At the end of each drone arm, a motor mount cradles the arm tube from below. Two of these parts hold the tube down in the cradle.

Datum: the tube's axis, at the middle of this part's length.

- The tube is 25 mm across.
- The cradle's lugs are at least 8 mm long. Their top faces lie 0.5 mm below the axis, with M3 threads 18 mm to each side, 6.5 mm deep.
- A wall of the mount stands 5 mm from the datum along the tube.
- The two places are 26 mm apart. The rotor lifts with 49 N, 50 mm beyond the outer one, so the inner part must hold 95 N.
- The tube must be gripped firmly, whatever its tolerance, and come out for repair.
- Outdoors, with vibration.
- 2,400 a year.

To grip a tube of any tolerance, the strap must never bottom on the lugs. Its flat faces therefore end 0.5 mm above the tube's axis. With the lugs 0.5 mm below, 1 mm stays open for the screws to close.

I mill it from 6061-T6. It is a half ring with the tube's own 25 mm bore and a 2.5 mm wall, 8 mm long, so it sits wholly on the lugs and clears the mount's wall by 1 mm. Ears 5.5 mm thick reach out to 21 mm on each side, with 3.4 mm holes at 18 mm. They meet the ring in 1.5 mm fillets.

Each screw takes half of 95 N in flight. Tightening loads the strap more: the gap never closes, so the ring carries the screws' whole pull. The usual 1 N m on an M3 screw pulls with about 1,670 N and would bend the strap for good. The screws are therefore tightened to only 0.1 N m, and thread lock holds them against vibration. Each then pulls with about 0.1 / (0.2 × 0.003) = 167 N, and the two hold 333 N against the 95 N.

With the flight load a screw pulls with at most 167 + 47.5 = 215 N. Once the ring lies on the tube, its wall carries the ears' overhang, 5.8 mm from the screw's line to the middle of the wall above the fillet: 215 × 5.8 = 1,247 N mm. On a section modulus of 8 × 2.5² / 6 = 8.3 mm³ that is 150 MPa. The pull itself adds 215 / (8 × 2.5) = 11 MPa, and bending the ring down onto a tube 0.1 mm under size adds 69,000 × 1.25 × 0.05 / 13.75² = 23 MPa. Together that is 184 MPa, under the alloy's yield of about 240 MPa.

The part in build123d (millimetres):

```python
"""Mount strap. The origin is on the tube's axis at one end of the part, 4 mm from the datum; z runs along the tube and y points up."""

from build123d import *

M3_CLEAR = 3.4
TUBE_D = 25
MOUNT_W = 42
CRADLE_R = 15
CLAMP_GAP = 1
CLAMP_W, CLAMP_EAR, CLAMP_SCREW_Y = 8, 6, 18
UP = (Align.CENTER, Align.CENTER, Align.MIN)
CUT = Mode.SUBTRACT


def facing(point, way):
    """A place at point whose z looks along way."""
    return Location(Plane(point, z_dir=way))


with BuildPart() as strap:
    with BuildSketch() as outline:
        Circle(CRADLE_R)
        Rectangle(MOUNT_W, 2 * CLAMP_EAR)
        fillet(outline.vertices().filter_by(lambda v: 1 < abs(v.X) < CRADLE_R and v.Y > 1), 1.5)
        Circle(TUBE_D / 2, mode=CUT)
        with Locations((0, CLAMP_GAP / 2)):
            Rectangle(50, 20, align=(Align.CENTER, Align.MAX), mode=CUT)
    extrude(amount=CLAMP_W)
    with Locations(*[facing((side * CLAMP_SCREW_Y, 0, CLAMP_W / 2), (0, 1, 0)) for side in (-1, 1)]):
        Cylinder(M3_CLEAR / 2, CLAMP_EAR, align=UP, mode=CUT)

result = strap.part
```
